A rocking beam at the centre of a helicopter's rotor head carries the flybar and two mixing levers. Datum: its centre, with x along the flybar, y along the blades and z up.

- It rocks ±15° about y, on M3 screws from both sides at x = 0. The spacers behind those screws meet it at y = ±7.
- It sits in a hub slot 14.8 mm wide and 20 mm high, over x = ±10.
- The 4 mm flybar runs through it along x, in two 4 × 9 × 4 mm bearings with outer faces at x = ±21.
- Mixing levers pivot on M3 screws at x = 14 on the +y face and x = −14 on the −y face. Each loads its pivot with about 50 N.
- Pivot screws reach at most 4.5 mm in.
- A control rod with a 4.6 mm end passes from (−18, 12.5, 0) to (−21, 0, −65). Another is its half-turn copy. Each is 2.5 mm thick beyond its top 12.5 mm, and rises and falls with the swashplate by up to about 14 mm.
- 40 a year.

Everything here turns on two crossing axes, so one milled aluminium block carries all the seats and keeps them square. It is 42 mm long, to put the bearings' faces at ±21, 14 mm wide to meet the spacers, and 12 mm high. At 15° its top rises to about 8.9 mm at the slot's end, inside the slot's 10 mm.

Each end has a seat for a 9 mm bearing, 4 mm deep. Behind it a 4.6 mm bore clears the flybar. The wall beside that bore is 4.7 mm, so screws that reach 4.5 mm in stop short of the flybar. The three M3 holes run straight across, which makes the block the same from either side.

The control rods slant inward past the ends. There the block is reduced to 12 mm wide for the last 3.5 mm, so that its corners clear them as it rocks and they rise.

The model, in CadQuery:

```python
"""Seesaw."""

import cadquery as cq

BEARINGS = {"MR83": (3, 8, 3), "684": (4, 9, 4), "685": (5, 11, 5), "696": (6, 15, 5), "688": (8, 16, 5), "608": (8, 22, 7), "6800": (10, 19, 5), "6901": (12, 24, 6), "6805": (25, 37, 7)}
SEATS = {size: (outside - 0.01, width) for size, (_, outside, width) in BEARINGS.items()}  # M7
LEAD = 0.3  # lead-in of each bearing's seat
MIXER_PIVOT = 14
SEESAW = (42, 14, 12)
SEESAW_NECK = 3.5  # each end is square for this length, to pass the mixer rods


def bar(across, height, reach):
    return (
        cq.Workplane("XY")
        .box(2 * reach, across, height)
        .edges("|X")
        .fillet(1.5)
    )


length, width, height = SEESAW
end = length / 2
seat_d, seat_depth = SEATS["684"]

# (x, radius) of the bore, from the middle out to one end
steps = [
    (end - seat_depth - 0.5, 4.6 / 2),
    (end - seat_depth - 0.5, 6.5 / 2),
    (end - seat_depth, 6.5 / 2),
    (end - seat_depth, seat_d / 2),
    (end - LEAD, seat_d / 2),
    (end, seat_d / 2 + LEAD),
    (end, 0),
]
bore = (
    cq.Workplane("XY")
    .polyline([(-x, r) for x, r in reversed(steps)] + steps)
    .close()
    .revolve(360, (0, 0, 0), (1, 0, 0))
)

pivots = (
    cq.Workplane("XZ")
    .rarray(MIXER_PIVOT, 1, 3, 1)
    .circle(3 / 2)
    .extrude(width / 2, both=True)
)

result = (
    bar(width, height, end - SEESAW_NECK)
    .union(bar(height, height, end))
    .cut(bore)
    .cut(pivots)
)
```
